This is the upper of two plates that hold the elbow pin of a manipulator arm. Datums are the pin's axis and the plate's underside. The plate is carried by a steel block, 80 wide and 70 long, that ends 220 behind the axis. A clamping sleeve of 51.95 diameter passes through at the pin. A round hub of 100 diameter turns 3 mm below. On top stands a bell of 92 diameter, held by four M6 screws on a 74 circle at 45° to the link. A cable gland M25 x 1.5 sits on the centre line, 177 behind the axis. At the ends of the swing, 40 mm rubber buffers strike the plate's sides flat, 100 behind the axis and 40 off the centre line.

The pin pushes sideways with 13 kN in use and 23 kN in a fault, for 2.4 million lifts. We build 40 a year, painted.

The sideways pull decides the section. From the axis to the block's front edge is 150 mm, so 13 kN brings 2.0 kN m onto the plate there. At 80 x 20 its section modulus is 20 x 80² / 6 = 21,300 mm³, but only about 16,600 where the weld's bevels run out, which gives about 117 MPa in use and 207 in a fault. S355 bears that, but the weld beside it must be fatigue-tested.

I plasma-cut it from 20 mm plate. The end is rounded to 46 radius, level with the bell, and leaves 20 mm of steel round the 52 bore. The sides stay straight at 40, where the buffers strike.

The underside has 12 mm bevels at 45°, across the back and along 70 mm of both sides, so that the weld to the block goes deep and can be ground flush. The bore is finished after welding, in line with the lower plate. The four M6 threads and the M25 x 1.5 go right through.

The model, in CadQuery:

```python
"""Upper fork."""

"""Its face at the height "inner" lies on the block, and is bevelled there at the back and on both sides."""

import cadquery as cq

INNER_L = 1070
INNER_W = 80
FORK_BLOCK_L, FORK_T, FORK_BACK, FORK_R = 70, 20, 220, 46
FORK_BEVEL = 12
FORK_PORT_X = 893
SLEEVE_D = 52
BELL_BOLT_R = 37
BELL_BOLT_M = 6
GLAND_M = 25

bore = SLEEVE_D
inner = 0

plate = (
    cq.Workplane("XY")
    .circle(FORK_R)
    .extrude(FORK_T)
    .moveTo(-FORK_BACK / 2, 0)
    .rect(FORK_BACK, INNER_W)
    .extrude(FORK_T)
    .edges("<X and <Z")
    .chamfer(FORK_BEVEL)
)

edges = [(s * INNER_W / 2, inner) for s in (-1, 1)]
plate = plate.cut(
    cq.Workplane("YZ", origin=(-FORK_BACK, 0, 0))
    .pushPoints(edges)
    .polygon(4, 2 * FORK_BEVEL)
    .extrude(FORK_BLOCK_L)
)
for y, z in edges:  # the cutter's run-out
    plate = plate.cut(
        cq.Workplane(obj=cq.Solid.makeCone(FORK_BEVEL, 0, FORK_BEVEL, pnt=cq.Vector(FORK_BLOCK_L - FORK_BACK, y, z)))
    )

plate = (
    plate.faces(">Z")
    .workplane(origin=(0, 0, FORK_T))
    .hole(bore)
    .edges(cq.selectors.BoxSelector((-bore / 2 - 1, -bore / 2 - 1, -1), (bore / 2 + 1, bore / 2 + 1, FORK_T + 1), boundingbox=True))
    .edges("%CIRCLE")
    .chamfer(0.5)
)

top = cq.Workplane("XY", origin=(0, 0, FORK_T))
plate = plate.cut(top.polarArray(BELL_BOLT_R, 45, 360, 4).circle(BELL_BOLT_M / 2).extrude(-FORK_T))
plate = plate.cut(top.moveTo(FORK_PORT_X - INNER_L, 0).circle(GLAND_M / 2).extrude(-FORK_T))

result = plate
```
